The body of a bypass valve screws into a hydraulic motor's cover and carries an adjusting needle. Zero is the cover's spot face, 26 mm across. Below it the cover has an O-ring recess, 16.5 mm in diameter and 2.4 mm deep, then a 5/8-18 thread to 17.4 mm; the O-ring is 13.2 × 1.8 mm. The needle has a 3/8-24 thread and a 10.44 mm land, 7 mm long, with an O-ring of 8 × 1.5 mm in an 8.1 mm groove. When shut, the land's top is 3.2 mm below zero, and it must be stopped after three turns of opening. A lock nut 14.3 mm across flats clamps on top. Pressure below reaches 172 bar, and the outside is exposed to weather. Plan for 20,000 a year.

The needle must be guided, sealed and unable to come out under pressure. A 10.5 mm bore rises from below to the level of the cover's face and ends in a shoulder, which catches the needle's land after 3.2 mm, three turns. Above it the 3/8-24 thread runs 14 mm through the hexagon. The bore squeezes the needle's O-ring by 20%, and a cone at its mouth, 11.5 mm wide, eases the ring in.

Outside, a 13.7 mm neck makes room for the O-ring in the cover, with the thread below it, 14.4 mm deep in all. Oil over the 16.5 mm recess pushes with 3.7 kN; the neck's 61 mm² carries that at about 60 MPa, before tightening load.

A 19 mm hexagon gives the lock nut a full seat. The body is turned from free-cutting hexagon bar, with both threads and the bore in one chucking so that the needle runs true, then zinc plated black.

The model, in CadQuery:

```python
"""Valve body. z = 0 is the shoulder that bears on the cover."""

from math import cos, radians, tan
import cadquery as cq

VALVE_AF = 19
VALVE_H = 14
VALVE_D = 15.875
VALVE_LEN = 14.4
VALVE_NECK = 13.7
VALVE_GLAND_H = 2.4
VALVE_BORE = 10.5
VALVE_STOP = 0
LEAD_IN = (11.5, 1.4)  # mouth and depth of the cone that eases the needle's O-ring in
TIP_D = 9.525


def turned(*profile):
    """A solid of revolution about Z from (diameter, z) corners."""
    return (
        cq.Workplane("XZ")
        .polyline([(d / 2, z) for d, z in profile])
        .close()
        .revolve(360, (0, 0, 0), (0, 1, 0))
    )


def chamfered(af, z0, z1):
    """The turned outline that breaks a hexagon's upper corners at 30 degrees."""
    return turned((0, z0), (1.2 * af, z0), (1.2 * af, z1 - 0.1 * af * tan(radians(30))), (af, z1), (0, z1))


valve = (
    cq.Workplane("XY")
    .polygon(6, VALVE_AF / cos(radians(30)))
    .extrude(VALVE_H)
    .intersect(chamfered(VALVE_AF, 0, VALVE_H))
    .union(turned((0, 0), (VALVE_NECK, 0), (VALVE_NECK, -VALVE_GLAND_H), (VALVE_D, -VALVE_GLAND_H), (VALVE_D, 1 - VALVE_LEN),
                  (VALVE_D - 2, -VALVE_LEN), (0, -VALVE_LEN)))
    .cut(turned((0, VALVE_H), (TIP_D, VALVE_H), (TIP_D, VALVE_STOP), (VALVE_BORE, VALVE_STOP), (VALVE_BORE, LEAD_IN[1] - VALVE_LEN),
                (LEAD_IN[0], -VALVE_LEN), (0, -VALVE_LEN)))
)

result = valve
```
